A small robot's hollow base stands on a bench and needs its underside closed, so that fingers and loose screws stay away from the belt and wiring inside. The closing face lies 6 mm above the bench in a round recess of 153 mm, has four M3 threads at ±47 mm lengthwise and ±52 mm sideways from the centre, and is cut off on both sides by hand grips whose floors stand 71 mm from the centre. It carries no load, comes off for belt changes, lives in a dry room and is needed 1,500 times a year.

Nothing presses on this plate, so flat sheet is enough: 1.5 mm DC01, laser-cut and zinc plated against handling rust.

Height is the tight dimension. From the 6 mm available, the sheet takes 1.5 mm and an M3 cap head 3 mm, which leaves 1.5 mm over the bench. No countersinks are needed.

The outline is a disc of 152 mm, 0.5 mm clear of the recess all round, with two straight sides 140 mm apart that stop 1 mm short of the grip floors. The four 3.4 mm holes keep about 4 mm of sheet to the round edge.

The model, in FreeCAD:

```python
"""Bottom plate."""

import math
import FreeCAD as App
import Part
from FreeCAD import Vector

SIDES = (-1, 1)
CLEAR = {3: 3.4, 4: 4.5, 5: 5.5, 6: 6.6}
DRUM_RADIUS = 80
GRIP_FLOOR = 71
BOTTOM_PLATE = 1.5


def corners(size):
    return [Vector(i * size[0] / 2, j * size[1] / 2, 0) for i in SIDES for j in SIDES]


BOTTOM_HOLES = corners((94, 104))


def bottom_plate_blank():
    radius = DRUM_RADIUS - 4
    y = GRIP_FLOOR - 1
    x = math.sqrt(radius**2 - y**2)
    outline = Part.Wire([
        Part.LineSegment(Vector(-x, -y, 0), Vector(x, -y, 0)).toShape(),
        Part.Arc(Vector(x, -y, 0), Vector(radius, 0, 0), Vector(x, y, 0)).toShape(),
        Part.LineSegment(Vector(x, y, 0), Vector(-x, y, 0)).toShape(),
        Part.Arc(Vector(-x, y, 0), Vector(-radius, 0, 0), Vector(-x, -y, 0)).toShape(),
    ])
    return Part.Face(outline)


blank = bottom_plate_blank()
thickness = BOTTOM_PLATE

piece = blank.extrude(Vector(0, 0, thickness))
for place in BOTTOM_HOLES:
    piece = piece.cut(Part.makeCylinder(CLEAR[3] / 2, thickness + 2, place - Vector(0, 0, 1)))

result = piece
Part.show(result)
```
